This plate is the base of a box that holds a pulsed magnetizing coil. Datum: coil axis, y to the rear; mm.

- Lies loose in a tray, inside faces x ±177, y −107 and 347, on four insulating pads at (±141.5, −71.5) and (±141.5, 311.5). The front two have 16 mm spigots that locate it.
- Carries welded steel walls: sides x ±165 to ±170, y −100 to 225; front y −95 to −90.
- Coil, about 12 kg, held by M6 screws from below at (±62, −35) and (±62, 60); it must shift 1 mm for centring.
- Takes M6 screws from above at (±76, 238), (±60, 306), and M4 at (−94.5, 256), (−94.5, 306).
- M6 earth points: (−18, 328), (−110, 160), (−60, 200).
- 300 N may press on the walls.
- No closed conducting path around the axis; leaked water must drain.
- 60 a year.

The plate has to be weldable, tapped and earthed, yet must not act as a shorted turn under the coil. I take 6 mm S235, laser-cut, then drilled, tapped and painted with threads and earth seats left bare. Six millimetres gives the M6 threads one diameter of length.

The outline is 340 × 440 mm, flush with the side walls and 7 mm clear of the tray all round. An 80 mm eye removes the steel under the bore, and an 8 mm slit runs from it through the rear edge, which breaks every path around the axis. The slit is wider than the plate is thick, so it cuts cleanly, and it lets water out. All earth points and both M4 holes lie on the same side of it.

The spigot holes are 17 mm, 0.5 mm clear all round. The coil's holes are 8 mm, which gives its M6 screws the 1 mm of shift.

The model, in OpenSCAD:

```openscad
// Floor.

$fn = 96;

ANGLE = 30;
STAND_W = 360;
STAND_FRONT = -110;
BOX_W = 340;
BOX_D = 325;
BOX_FRONT = -100;
FLOOR_D = 440;
FLOOR_T = 6;
SPIGOT_D = 16;
PAD_INSET = ANGLE + 8.5;
PADS = [for (sx = [-1, 1]) [sx * (STAND_W / 2 - PAD_INSET), STAND_FRONT + PAD_INSET]];
BOX_REAR = BOX_FRONT + BOX_D;
// keep the floor from acting as a shorted turn
FLOOR_EYE = 80;
SLIT_W = 8;
ROOM = 1;
COIL_SCREWS = [for (y = [-35, 60], x = [-62, 62]) [x, y]];
COIL_HOLE = 8;
COVER_W = 174;
TERMINALS = BOX_REAR + ROOM;
BLOCK_L = 90;
CLAMP_T = 20;
CLAMP_Y = BLOCK_L - CLAMP_T / 2;
BLOCK_SCREWS = [for (x = [-76, 76]) [x, 12]];
CLAMP_SCREWS = [for (x = [-60, 60]) [x, CLAMP_Y]];
FLANGE_SCREWS = [for (y = [30, 80]) [-COVER_W / 2 - 7.5, y]];
EARTH_IN = [-18, 328];
EARTH_COOLER = [-110, 160];
EARTH_LINK = [-60, 200];

module holes(places, d) {
    for (p = places)
        translate(p) circle(d = d);
}

module floor_plate() {
    linear_extrude(FLOOR_T)
        difference() {
            translate([-BOX_W / 2, BOX_FRONT]) square([BOX_W, FLOOR_D]);
            circle(d = FLOOR_EYE);
            translate([-SLIT_W / 2, 0]) square([SLIT_W, FLOOR_D]);

            holes(PADS, SPIGOT_D + ROOM);
            holes(COIL_SCREWS, COIL_HOLE);
            holes([EARTH_IN, EARTH_COOLER, EARTH_LINK], 6);
            translate([0, TERMINALS]) {
                holes(concat(BLOCK_SCREWS, CLAMP_SCREWS), 6);
                holes(FLANGE_SCREWS, 4);
            }
        }
}

floor_plate();
```
